A 4 kg control box sits in a wire basket beside a column, and the basket's outer end needs holding up. With the column's axis and the floor as datum, the box's underside is at z = 302, and it covers x = 34 to 217 and y = -51 to 235. Its rubber feet, 16 mm across, hang down to z = 295 at y = -33 and 199. The basket's rim runs along both sides, 5 mm wire centred at x = 29.4 and x = 221.6, z = 322. A vertical 5 mm hanger wire stands against the column at x = 24.4, y = 12.7, from z = 317 to above 460. The basket hangs from the column alone, and nothing else holds up its far side. Two other wires carry the box at y = -20 and 85. This part supports it further out, with about 20 N, and leads that load back to the hanger. 300 a year, in a ward where everything is wiped.

Carrying and bracing can be one wire. It starts beside the hanger, slopes down past the box, runs under it and ends outside the far rim. It is bent from 5 mm S355 rod, welded where it touches its neighbours, and chromed with the basket.

The top end stands upright at y = 17.7, one wire's width from the hanger, so there is a straight length to weld. From z = 434 it falls at 30 degrees to y = 186, under the outer part of the box and 3 mm short of its outer feet. There 20 N asks for only 20 / sin 30° = 40 N of pull in the slope.

The wire drops at x = 24.4, touching the outside of the rim. It crosses with its top at z = 302, level with the box's underside, and rises to z = 326 outside the far rim. The far rim hangs on the basket's own wires, so the cross run has to hold as a cantilever from the near side. The box's 20 N, centred 101 mm out, gives 2.02 N m / 12.27 mm³ = 165 MPa, under half of the 355 MPa at which S355 yields.

All bends have a centre-line radius of 8 mm, which leaves the cross run straight under the box's full width.

The outer end stands 1.5 mm above the rim, where a square-cut edge can scratch a wiping hand. So the edges of both ends are rounded by 1 mm, before the wire is welded and chromed.

The part in CadQuery (millimetres):

```python
"""Basket stay."""

from math import sin, sqrt, tan
import cadquery as cq

OUTER_D = 50
INNER_D = 20
BOX_X = (34, 217)
BOX_Z = (302, 423)
BOX_MID = sum(BOX_X) / 2
WIRE_D = 5
WIRE_R = 8
END_R = 1  # rounds the cut ends, for wiping hands
RIM_Z = 322
SLING_YS = (-20, 85, 186)
HANGER_HALF = (INNER_D + WIRE_D) / 2 + 0.2
HANGER_X = sqrt(((OUTER_D + WIRE_D) / 2) ** 2 - HANGER_HALF**2)
RIM_X = (HANGER_X + WIRE_D, 2 * BOX_MID - HANGER_X - WIRE_D)


def route(points, radius):
    """Straights through the points, joined by bends of that radius."""
    points, edges = [cq.Vector(*p) for p in points], []
    here = points[0]
    for before, corner, after in zip(points, points[1:], points[2:]):
        a, b = (before - corner).normalized(), (after - corner).normalized()
        half = a.getAngle(b) / 2
        start, end = corner + a * (radius / tan(half)), corner + b * (radius / tan(half))
        middle = corner + (a + b).normalized() * (radius / sin(half) - radius)
        edges.append(cq.Edge.makeLine(here, start))
        edges.append(cq.Edge.makeThreePointArc(start, middle, end))
        here = end
    return cq.Wire.assembleEdges(edges + [cq.Edge.makeLine(here, points[-1])])


SLING_Z, SLING_X = BOX_Z[0] - WIRE_D / 2, (HANGER_X, RIM_X[1] + WIRE_D)
STAY_POINTS = [
    (HANGER_X, HANGER_HALF + WIRE_D, 452),
    (HANGER_X, HANGER_HALF + WIRE_D, 434),
    (HANGER_X, SLING_YS[2], RIM_Z + 15),
    (HANGER_X, SLING_YS[2], SLING_Z),
    (SLING_X[1], SLING_YS[2], SLING_Z),
    (SLING_X[1], SLING_YS[2], RIM_Z + 4),
]
STAY_PATH = route(STAY_POINTS, WIRE_R)

result = (
    cq.Workplane(cq.Plane(origin=STAY_POINTS[0], xDir=(1, 0, 0), normal=(0, 0, -1)))
    .circle(WIRE_D / 2)
    .sweep(STAY_PATH)
    .faces("%PLANE")
    .edges()
    .fillet(END_R)
)
```
